- Joins an air piston to the fork that drives a valve blade. Heights are from the underside of the square part of the cylinder's lower cap, piston down; travel 110 up.
- Lower cap: rod seal, 25 mm, from 23 to 32; bush 25 H7 from 32 to 52. The seal must ride on a full, smooth diameter throughout.
- Piston: bore 18, web from 53 to 73, sealed on the rod by a 14 × 2 O-ring; an M16 × 1.5 nut, 30 long, clamps it from above. Room ends at 107.
- Fork: M16 × 1.5 stud reaching up to −79, set 2 either way, with an 8 mm lock nut from −107 to −99.
- The rod is held by spanner while the fork is set.
- Push 7.1 kN, pull 6.6 kN; splashed with sewage.
- 1,500 a year.

C45, turned at both ends, ground and hard chromed to 24.94, runs in the 25 bush and resists grit under the seal. It is 204 long.

The lower end is tapped M16 × 1.5, 24 deep: the stud sits 20 in and may go to 22. Round it is a 24 mm neck with flats 21 across for a spanner. The neck is smaller than the rod, so the flats' corners do not cut the seal on the way in. Full diameter starts 12 above the end, which at the top of the stroke is just level with the seal's lower edge.

At the top a shoulder carries the piston: 7.1 kN on about 200 mm² is 35 MPa, gentle enough for an aluminium piston. Above it a 17.95 hub, 16 long, centres the piston and holds the O-ring. Then comes the M16 × 1.5 thread. Its 13.6 relief is the thinnest place, at 46 MPa under the pull.

CAD program (CadQuery, mm):

```python
"""Piston rod. The clevis end is z = 0. The spanner flats lie on a neck that passes inside the seal's lips."""

from math import radians, tan
import cadquery as cq

PIN_Z = 158
ROD_D = 25
CAP_Z = 286
CAP_H = 32
SPIGOT_H = 8
PISTON_WELL = (50, 13)
CORE_GROOVE = (14.8, 8, 10.8)
ROD_PLAY, ROD_NECK, HUB_D, HUB_PLAY, HUB_L, STEM_L, ROD_FLATS = 0.1, (24, 12), 18, 0.05, 16, 52, (21, 10)  # the rod is 24.94 over its chrome
ROD_THREAD, ROD_PITCH, ROD_TAP_L, RELIEF = 16, 1.5, 24, (13.6, 3)  # M16 x 1.5 at both ends of the rod
ROD_END = 29
BREAK = 0.5
THREAD_END = 1
BARREL_Z = CAP_Z + CAP_H
PISTON_Z = BARREL_Z + SPIGOT_H
ROD_Z = PIN_Z + ROD_END
ROD_L = PISTON_Z + PISTON_WELL[1] - ROD_Z


def turned(*points):
    """A solid of revolution about z through (diameter, z) points."""
    profile = cq.Workplane("XZ").polyline([(d / 2, z) for d, z in points]).close()
    return profile.revolve(360, (0, 0, 0), (0, 1, 0))


def drill_point(d, angle):
    return d / 2 / tan(radians(angle / 2))


def tapping(d, depth, pitch):
    """A blind thread up from z = 0 and the tap drill above it."""
    drill_d, drill_l = d - pitch, depth + 2.5 * pitch
    return turned((0, 0), (d, 0), (d, depth), (drill_d, depth), (drill_d, drill_l), (0, drill_l + drill_point(drill_d, 140)))


d, hub, (root, start, end), (relief_d, relief) = ROD_D - ROD_PLAY, HUB_D - HUB_PLAY, CORE_GROOVE, RELIEF

rod = turned((0, 0), (ROD_NECK[0] - 2 * BREAK, 0), (ROD_NECK[0], BREAK), (ROD_NECK[0], ROD_FLATS[1]), (d, ROD_NECK[1]), (d, ROD_L), (0, ROD_L))
stem = turned((0, 0), (hub, 0), (hub, start), (root, start), (root, end), (hub, end), (hub, HUB_L - BREAK), (hub - 2 * BREAK, HUB_L), (relief_d, HUB_L), (relief_d, HUB_L + relief),
              (ROD_THREAD, HUB_L + relief), (ROD_THREAD, STEM_L - THREAD_END), (ROD_THREAD - 2 * THREAD_END, STEM_L), (0, STEM_L))
flats = cq.Workplane("XY").rarray(1, ROD_FLATS[0] + ROD_D, 1, 2).rect(ROD_D, ROD_D).extrude(ROD_FLATS[1])

result = (
    rod.union(stem.translate((0, 0, ROD_L)))
    .cut(tapping(ROD_THREAD, ROD_TAP_L, ROD_PITCH))
    .cut(flats)
)
```
